Both ends of a mover's hull need closing, and the covers carry the controls. Datum: hull end face; x from the centre, z from the ground.

The hull end is an open box, x = ±55, z = 40 to 159.5, with wings out to x = ±91. A groove along each side, open to the rain, cuts in to x = ±48.5 from z = 112 to 125.5; the sealed room must stay inside it. The hull has M4 threads at x = ±50, z = 45 and 154. A 2 mm foam seal lies on it and must end up 1.3 mm thick. Above the box a channel 78 mm wide, up to z = 170, collects rain that must run off.

The 2.2 kg battery ends 4 mm inside the face, with 3 mm rubber feet at x = ±27, z = 141. At the front its socket is screwed on at x = ±16.5, z = 141, 15.3 mm outside the face. Below it a circuit board 76 mm wide stands 21 mm out of the hull, its pins, plugs and fuse reaching from z = 45.6 to 71.

In front go a 12 mm button, a 3 mm lamp and a film aerial; at the rear a 12 mm charging socket. Each end has a 72 x 52 mm label. Stay within 50 mm of the face. Sun, rain, hosing: IP65. 2,000 a year.

At 2,000 a year, one mould for both ends is the aim, so every cap has the socket's bosses and the lamp's hole; the rear label can cover that hole. ASA stands sun and rain. The walls are 2.5 mm, with 1° of draft on the sides, and the mould parts at the back.

Rings 1.3 mm high round the four screws meet the hull and set the foam's squeeze. The screws get 0.5 N m and no more: that presses each ring's 20 mm² of ASA with about 600 N, or 30 MPa, and the 2 to 3 N m usual for an M4 would crush it. Two cross-shaped ribs reach into the hull and stop 2.4 mm from the battery, so its 3 mm feet are pressed by 0.6 mm and the pack can't rattle endways.

The label's panel leans back by 12° to face a standing user, inside a thin rim that protects the film's edge. Five slots along the top let the channel drain outside the sealed room. The cap stands about 42 mm out from the hull.

The part in FreeCAD (millimetres):

```python
"""End cap. x runs across, y up from the ground (the brief's z), and z outward from the cap's back, which stands 1.3 mm outside the hull's end face."""

import math

import FreeCAD as App
import Part
from FreeCAD import Vector

BODY_L, WALL_X, BODY_Z0, DECK_Z = 280, 55, 40, 159.5
LIP_Z = 170
WING_R = 68
WING_APEX_X = 42
WING_X = 91
PORTS = [(side * 50, z) for side in (1, -1) for z in (45, 154)]
LEDGE_Z = 107
GASKET_GAP = 1.3
STOP_R = 3.4
CAP_WALL = 2.5
CAP_FLANGE = 3.6
CAP_X = 53
CAP_DRAFT = 1
CAP_DEPTH, CAP_APEX_Z, CAP_R_UP, CAP_R_ACROSS, CHIN_ANGLE = 41.3, 101, 135, 190, 8
PANEL_W, PANEL_H, PANEL_Z, PANEL_DEPTH, PANEL_LEAN, RECESS_X, CAP_LEDGE_Z = 72, 52, 129, 28.8, 12, 38.7, 157.5
SEAT_R, SEAT_FRONT, BAR_DEPTH, DRAINS, DRAIN_PITCH = 11.5, 30.8, 12, 5, 15.2
FLUTES, FLUTE_Z, FLUTE_PITCH = 3, 68.5, 15.5
BUTTON_AT = (20.5, -12)
LAMP_AT = (-23, -12)
OVERLAY_T = 0.5
PANEL_RIM = 0.9
LAMP_SEAT = 3.5  # behind the panel's face
CAP_Y = BODY_L / 2 + GASKET_GAP
CASE_H = 48
CASE_L = 266
LID_T = 3
BUMPER_GAP = 2.4
CASE_Z, BUMPER_X, BUMPER_Z = LEDGE_Z + CASE_H / 2, 27, 10
DOCK_DEPTH = 14
DOCK_SCREW_X = 16.5
X, Y, Z = Vector(1, 0, 0), Vector(0, 1, 0), Vector(0, 0, 1)


def polar(radius, angle, centre=(0, 0)):
    return centre[0] + radius * math.cos(math.radians(angle)), centre[1] + radius * math.sin(math.radians(angle))


def tan(angle):
    return math.tan(math.radians(angle))


def both_sides(half):
    """A closed outline from its right half."""
    return [*half, *[(-x, y) for x, y in reversed(half) if x]]


def rectangle(width, height):
    return both_sides([(width / 2, -height / 2), (width / 2, height / 2)])


def mirrored(shape):
    return shape.mirror(Vector(0, 0, 0), X)


def outline(points, radius=0.0):
    """A counterclockwise outline from its corners, rounded by one radius or by a list of them.

    Each item is the start of an edge and the edge's centre, which is None for a straight one."""
    points = [Vector(x, y, 0) for x, y in points]
    radii = radius if isinstance(radius, list) else [radius] * len(points)
    items = []
    for i, (p, r) in enumerate(zip(points, radii)):
        if not r:
            items.append((p, None))
            continue
        back = (points[i - 1] - p).normalize()
        ahead = (points[(i + 1) % len(points)] - p).normalize()
        half_angle = back.getAngle(ahead) / 2
        reach = r / math.tan(half_angle)
        centre = p + (back + ahead).normalize() * (r / math.sin(half_angle))
        items += [(p + back * reach, centre), (p + ahead * reach, None)]
    return items


def flat_face(items):
    """The face inside an outline."""
    edges = []
    for (p, centre), (q, _) in zip(items, items[1:] + items[:1]):
        if centre is None:
            edges.append(Part.LineSegment(p, q).toShape())
        else:
            middle = centre + ((p + q) * 0.5 - centre).normalize() * (p - centre).Length
            edges.append(Part.Arc(p, middle, q).toShape())
    return Part.Face(Part.Wire(edges))


def inward(p, q, centre, at):
    """The normal, into the outline, of its edge from p to q."""
    if centre is None:
        return Z.cross(q - p).normalize()
    turn = 1 if (p - centre).cross(q - centre).z > 0 else -1
    return (centre - at).normalize() * turn


def drafted(items, z0, z1, angle):
    """An outline drawn from z0 to z1, its walls leaning in by angle."""
    lean = (z1 - z0) * tan(angle)
    base, top = [], []
    for i, (p, centre) in enumerate(items):
        before, centre_before = items[i - 1]
        after = items[(i + 1) % len(items)][0]
        n1 = inward(before, p, centre_before, p)
        n2 = inward(p, after, centre, p)
        if centre is not None:
            shift = n2
        elif centre_before is not None:
            shift = n1
        else:
            shift = (n1 + n2) * (1 / (1 + n1.dot(n2)))
        base.append((p + Z * z0, None if centre is None else centre + Z * z0))
        top.append((p + shift * lean + Z * z1, None if centre is None else centre + Z * z1))
    faces = [flat_face(base), flat_face(top)]
    for i, (p, centre) in enumerate(base):
        j = (i + 1) % len(base)
        q = base[j][0]
        if centre is None:
            faces.append(Part.Face(Part.makePolygon([p, q, top[j][0], top[i][0], p])))
        else:
            a, b = p - centre, q - centre
            axis = Z if a.cross(b).z > 0 else Z * -1
            faces.append(Part.makeLine(p, top[i][0]).revolve(centre, axis, math.degrees(a.getAngle(b))))
    return Part.Solid(Part.Shell(faces))


def across(points, half_width):
    """A prism along x from its (y, z) corners."""
    corners = [Vector(-half_width, y, z) for y, z in points]
    return Part.Face(Part.makePolygon(corners + corners[:1])).extrude(X * (2 * half_width))


WING_CENTRE = (WING_APEX_X, LIP_Z - WING_R)


def on_wing(x, radius):
    return x, WING_CENTRE[1] + math.sqrt(radius**2 - (x - WING_APEX_X) ** 2)


PANEL = App.Placement(Vector(0, PANEL_Z, PANEL_DEPTH), App.Rotation(X, -PANEL_LEAN))
LAMP = PANEL.multVec(Vector(*LAMP_AT, 0)) - Z * LAMP_SEAT


def cap_barrel(inset):
    """The cap's doubly curved face, less inset."""
    up, wide = CAP_R_UP - inset, CAP_R_ACROSS - inset
    end = up - wide + math.sqrt(wide**2 - 100**2)
    centre = Vector(0, CAP_APEX_Z, CAP_DEPTH - CAP_R_UP)
    left, right = centre + Vector(-100, end, 0), centre + Vector(100, end, 0)
    foot_left, foot_right = centre + Vector(-100, 0, 0), centre + Vector(100, 0, 0)
    profile = Part.Wire([
        Part.Arc(left, centre + Vector(0, up, 0), right).toShape(),
        Part.makeLine(right, foot_right),
        Part.makeLine(foot_right, foot_left),
        Part.makeLine(foot_left, left),
    ])
    return Part.Face(profile).revolve(centre, X, 180)


def cap_chin(inset):
    """All that lies under the cap's underside, which rises toward the face."""
    y = BODY_Z0 - 0.5 + inset
    return across([(0, -10), (y - 10 * tan(CHIN_ANGLE), -10), (y + 60 * tan(CHIN_ANGLE), 60), (0, 60)], 120)


def cap_recess(grow):
    """The room that the leaning panel and its sill take out of the face."""
    top, sill = CAP_LEDGE_Z + 20, 101.5 - 0.6 * grow
    depth = lambda y: PANEL_DEPTH - (y - PANEL_Z) * tan(PANEL_LEAN) - grow
    recess = across([(top, depth(top)), (sill, depth(sill)), (sill - 12, depth(sill) + 11), (top, depth(sill) + 11)], 60)
    recess = recess.common(drafted(outline(both_sides([(RECESS_X - 0.4 + grow, 80), (RECESS_X - 0.4 + grow, top + 5)])), 10, 50, -CAP_DRAFT))
    return recess.cut(Part.makeCylinder(SEAT_R - grow, 90, Vector(0, 100, SEAT_FRONT - SEAT_R), Y))


def cap_room():
    """The hollow behind the cap's face, and the pockets in its wings."""
    x, low, boss, under = CAP_X - CAP_WALL, BODY_Z0 + 2.5, 9, WING_R + 0.7 - CAP_WALL
    half = [(40, low), (40, 52), (44, 55), (x, 55), (x, 108), (44, 114.5), (44, 130), (x, 136.5), (x, 145.2), (46.5, 145.2), (41.2, 150), (41.2, CAP_LEDGE_Z - CAP_WALL)]
    room = drafted(outline(both_sides(half), 1), 0, 45, CAP_DRAFT)
    bar = drafted(outline(both_sides([(41, 150), (41, DECK_Z - CAP_WALL)]), 1), 0, BAR_DEPTH - CAP_WALL, CAP_DRAFT)

    above, beside = polar(boss, 141, PORTS[1])[1], polar(boss, -48, PORTS[1])[0]
    lean = 30 * tan(CAP_DRAFT)
    port = Vector(*PORTS[1], 0)
    pocket = drafted(outline([(40.8, 180), (40.8, above), (beside, above), (beside, 145.8), (89, 145.8), (89, 180)]), 0, 30, CAP_DRAFT)
    pocket = pocket.common(Part.makeCone(under, under - lean, 30, Vector(*WING_CENTRE, 0)))
    pocket = pocket.cut(Part.makeCone(boss, boss + lean, 30, port).rotated(port, Z, 225))

    room = room.multiFuse([bar, pocket, mirrored(pocket)]).removeSplitter()
    room = room.cut(cap_chin(CAP_WALL + 0.3))
    room = room.common(cap_barrel(CAP_WALL))
    return room.cut(cap_recess(CAP_WALL))


def flip(v):
    return None if v is None else Vector(-v.x, v.y, v.z)


rim, tip, low = WING_R + 0.7, WING_X + 0.8, BODY_Z0 - 0.5
half = outline(
    [(0, low), (CAP_X, low), (CAP_X, 109), (46.5, 115.5), (46.5, 129), (CAP_X, 135.5), (CAP_X, 143.3), (tip, 143.3), (tip, LIP_Z), (0, LIP_Z)],
    [0, 0, 2.5, 2.5, 2.5, 2.5, 2.5, 2.5, 0, 0],
)[1:-2]
# the wing's rounded tip, and its arc
wing_centre = Vector(*WING_CENTRE, 0)
tip_centre = Vector(*on_wing(tip - 2.5, rim - 2.5), 0)
half += [
    (tip_centre + X * 2.5, tip_centre),
    (wing_centre + (tip_centre - wing_centre).normalize() * rim, wing_centre),
    (Vector(*on_wing(RECESS_X - 2, rim), 0), None),
]
front = half + [(flip(half[i][0]), flip(half[i - 1][1])) for i in reversed(range(len(half)))]

part = drafted(front, 0, 45, CAP_DRAFT)
part = part.cut(cap_chin(0.1))
part = part.common(cap_barrel(0))
face = max([f for f in part.Faces if f.CenterOfMass.z > 20], key=lambda f: f.Area)
part = part.makeFillet(1, face.Edges)

# corners are let down to the flange for the lower screws
corner = drafted(outline([(43, 30), (65, 30), (65, 52.3), (43, 52.3)], 6), CAP_FLANGE, 45, -CAP_DRAFT)
part = part.cut(corner).cut(mirrored(corner))
part = part.fuse(drafted(outline(both_sides([(WALL_X + 0.5, low - 0.1), (WALL_X + 0.5, 146)]), 4), 0, CAP_FLANGE, CAP_DRAFT)).removeSplitter()
part = part.cut(cap_recess(0))

# ledge over the panel, and the slotted bar that drains the deck channel
part = part.cut(drafted(outline(both_sides([(RECESS_X - 0.2, CAP_LEDGE_Z), (RECESS_X - 0.2, 180)])), BAR_DEPTH, 45, -CAP_DRAFT))
part = part.cut(drafted(outline(both_sides([(RECESS_X - 0.5, 168.6), (RECESS_X - 0.5, 180)])), 0, 20, -CAP_DRAFT))
drain = drafted(outline(both_sides([(6.4, -2.7), (6.4, 2.7)]), 0.6), 0, 14, -CAP_DRAFT)
for i in range(DRAINS):
    part = part.cut(drain.translated(Vector((i - (DRAINS - 1) / 2) * DRAIN_PITCH, 162.2, 0)))

# three shallow flutes under the panel, and a shallow pad round each upper screw
flute = drafted(outline(rectangle(2 * RECESS_X, 6.5), 1.2), 10, 50, 0)
flute_floor = cap_barrel(0.7)
for i in range(FLUTES):
    y = FLUTE_Z + (i - (FLUTES - 1) / 2) * FLUTE_PITCH
    part = part.cut(flute.translated(Vector(0, y, 0)).cut(flute_floor))
pad = drafted(outline([(-8.3, -8.3), (8.3, -8.3), (8.3, 8.3), (-8.3, 8.3)], [8.2, 0, 8.2, 0]), 10, 50, 0)
pad = pad.translated(Vector(*PORTS[1], 0)).cut(cap_barrel(0.3))
part = part.cut(pad).cut(mirrored(pad))
for x, y in PORTS[1::2]:
    part = part.cut(Part.makeCone(6.5, 7.1, 30, Vector(x, y, CAP_FLANGE)))
for x, y in PORTS:  # stop rings set the gasket's squeeze
    part = part.fuse(Part.makeCylinder(STOP_R, GASKET_GAP, Vector(x, y, -GASKET_GAP)))
    part = part.cut(Part.makeCylinder(2.25, 10, Vector(x, y, -5)))
part = part.cut(cap_room())

# ribs and bosses end 1 mm behind the panel's face
behind = lambda y: PANEL_DEPTH - (y - PANEL_Z) * tan(PANEL_LEAN) - 1 / math.cos(math.radians(PANEL_LEAN))
over_panel = across([(100, behind(100)), (180, behind(180)), (180, 60), (100, 60)], 60)
cross = outline(both_sides([(0.6, -5), (0.6, -0.6), (5, -0.6), (5, 0.6), (0.6, 0.6), (0.6, 5)]))
rib = drafted(cross, CASE_L / 2 + LID_T + BUMPER_GAP - CAP_Y, 30, -0.6)
for x in (-BUMPER_X, BUMPER_X):  # ribs that hold the battery endways
    part = part.fuse(rib.translated(Vector(x, CASE_Z + BUMPER_Z, 0)).cut(over_panel))
for x in (-DOCK_SCREW_X, DOCK_SCREW_X):  # bosses of the battery's dock
    at = Vector(x, CASE_Z + BUMPER_Z, DOCK_DEPTH)
    boss = Part.makeCone(3, 3.3, 16, at).cut(Part.makeCylinder(1.2, 8, at))
    part = part.fuse(boss.cut(over_panel))

# a thin rim round the overlay
rim_place = PANEL * App.Placement(Vector(0, 0, -0.2), App.Rotation())
rim_outer, rim_inner = [
    flat_face(outline(rectangle(PANEL_W + 0.6 + 2 * grow, PANEL_H + 0.6 + 2 * grow), 1.3 + grow))
    .transformed(rim_place.toMatrix())
    .extrude(Z * (OVERLAY_T + 0.2))
    for grow in (PANEL_RIM, 0)
]
part = part.fuse(rim_outer.cut(rim_inner)).removeSplitter()

button = PANEL.multVec(Vector(*BUTTON_AT, -CAP_WALL / 2))
part = part.cut(Part.makeCylinder(6.45, 10, button - Z * 5))
# seat of the lamp's flange
part = part.fuse(Part.makeCylinder(3, 2, LAMP))
part = part.cut(Part.makeCylinder(1.55, 10, LAMP))

result = part.removeSplitter()
Part.show(result)
```
